- Mounts the gearmotor that turns a figure's head, low in a steel truss.
- Datum: the truss's midline, level with the top faces of its two lower tubes. These run along the body, are 40 mm wide and lie 380 mm apart between centre lines. The plate is welded onto them.
- Gearmotor: hangs below the datum level with its shaft up, 20 mm left of the midline. Shaft 18 mm; four M6 threads on a 53 mm square.
- Home switch, M8 x 1, upright, 60 mm ahead of the shaft.
- A push rod pulls on the motor's crank with up to 1.09 kN, 40 mm above the datum. It runs forward from the crank, 15 to 30° toward the right.
- Damp, painted.
- Yearly need: 12.

The rod pulls above the plate and so tries to tip the motor: 1,090 N × 37.5 mm from mid-plate is 41 N m. That settles the thickness.

The plate bridges the tubes and rests on each to its centre line, 20 mm. Between motor and tubes I cut a window on both sides, 72 mm long on the left and 112 on the right. Each leaves two rims about 24 mm wide and 67 mm apart, which tipping bends in opposite directions. The short rims are (112/72)³ or 3.8 times as stiff, so they take up to four fifths of it: about 480 N each, or 17.3 N m, which is some 175 MPa in 5 mm plate. In 4 mm it would be about 270, past mild steel's 235. The rod's slant takes 5 to 25 MPa off the 175, and bending between the tubes puts 10 to 20 back.

The outline bulges forward to hold the switch, whose thread gets five turns in 5 mm. The shaft has a 26 mm hole and the screws 6.6 mm holes, put in from above. The laser cuts it all, and one hole is tapped.

The part in FreeCAD (millimetres):

```python
"""Turn motor plate. x runs forward from the shaft, y to the left from the truss's midline, z up from the tubes' top faces."""

import math
import FreeCAD as App
import Part
from FreeCAD import Vector

SIDES = (-1, 1)  # right, left on the plate
PLATE = 5
TRUSS_Y = 190
MOTOR_FRONT = 50
SHAFT = 18
SCREW = 6
SCREW_HOLES = [(26.5 * i, 26.5 * j) for i in SIDES for j in SIDES]
HOME_SWITCH = (8, 35)
CLEAR = {3: 3.4, 4: 4.5, 6: 6.6, 10: 11, 12: 13.5, 14: 15.5}


def rounded(outline, radius):
    """A face with the outline's corners rounded."""
    points = [Vector(*p) for p in outline]
    corners = []
    for i, p in enumerate(points):
        a = (points[i - 1] - p).normalize()
        b = (points[(i + 1) % len(points)] - p).normalize()
        half = a.getAngle(b) / 2
        setback = radius / math.tan(half)
        middle = p + (a + b).normalize() * (radius / math.sin(half) - radius)
        corners.append((p + a * setback, middle, p + b * setback))
    edges = []
    for i, (start, middle, end) in enumerate(corners):
        edges.append(Part.LineSegment(corners[i - 1][2], start).toShape())
        edges.append(Part.Arc(start, middle, end).toShape())
    return Part.Face(Part.Wire(edges))


def flat(outline, holes=(), windows=(), thickness=PLATE, corner=4):
    """A laser-cut plate; holes are (x, y, diameter)."""
    up = Vector(0, 0, thickness)
    plate = rounded(outline, corner).extrude(up)
    cutters = [rounded(window, corner).extrude(up) for window in windows]
    cutters += [Part.makeCylinder(d / 2, thickness, Vector(x, y, 0)) for x, y, d in holes]
    return plate.cut(cutters)


y = 20  # the shaft, off the truss's midline
switch = MOTOR_FRONT + 10

# shaft, screws and the home switch's thread
holes = [(0, y, SHAFT + 8), *((i, y + j, CLEAR[SCREW]) for i, j in SCREW_HOLES), (switch, y, HOME_SWITCH[0])]

result = flat([(-35, -TRUSS_Y), (35, -TRUSS_Y), (switch + 14, y - 15), (switch + 14, y + 15), (35, TRUSS_Y), (-35, TRUSS_Y), (-44, y)], holes,
              [[(-16, y + side * 58), (36, y + side * 58), (20, side * 150), (-16, side * 150)] for side in SIDES])
Part.show(result)
```
